A blue LED maker grows gallium nitride on one face of this round blank, at 1,050 °C in hydrogen and ammonia, and needs 200,000 a year at under 45 dollars each. Measured from its centre, the rim has a radius of 25.4 mm to suit standard 2 inch tooling, and a straight aligner stop touches it 24.1 mm out, over a length of 15.2 to 16.8 mm, to show the crystal's direction. It lies loose in a turning carrier's pocket, at least 51.1 mm across and 0.55 mm deep, leans on the pocket wall and must neither stand proud nor chip; the worst handling load is 10 N on a central patch 10 mm across, with the rim supported.

The layer copies the lattice below it, so the blank has to be a single crystal. Sapphire stands the heat and gases and costs far less than silicon carbide. It can't be moulded, so it is sawn from a grown, oriented core and worked flat with diamond, which suits a plain disc with parallel faces. Diamond leaves fine scratches and damaged crystal that would spoil the layer, so the growth face gets a last chemical-mechanical polish with colloidal silica.

One flat, 16.0 mm long and 24.11 mm from the centre, meets the stop. Ground along the core, it serves every slice at once.

At 0.43 mm thick, the 10 N load gives about 78 MPa, roughly half of the 165 MPa I allow; 0.28 mm would give 185 MPa. Thicker would still fit the pocket but use more crystal.

Both edges carry a 0.1 mm bevel at 45 degrees, along the flat as well, because a sharp sapphire corner chips. A land of 0.23 mm stays between them to bear on the pocket wall. Only the upper face is polished; the lower one stays lapped, which saves a polish.

The model, in CadQuery:

```python
"""Wafer. Lapped back on z = 0, polished front upward, flat toward +x."""

from math import sqrt
import cadquery as cq

DIAMETER = 50.8      # SEMI 2 inch wafer outline, for standard pockets and cassettes
FLAT_LENGTH = 16.0   # primary flat of 2 inch sapphire, +/- 0.8; the standard's 15.9 lies within that
THICKNESS = 0.43
BEVEL = 0.1          # 45 degrees on both edges, against chipping
RADIUS = DIAMETER / 2
FLAT_X = sqrt(RADIUS**2 - (FLAT_LENGTH / 2) ** 2)

wafer = (
    cq.Workplane("XY")
    .moveTo(FLAT_X, FLAT_LENGTH / 2)
    .threePointArc((-RADIUS, 0), (FLAT_X, -FLAT_LENGTH / 2))
    .close()
    .extrude(THICKNESS)
    .faces("|Z")
    .edges()
    .chamfer(BEVEL)
)

result = wafer
```
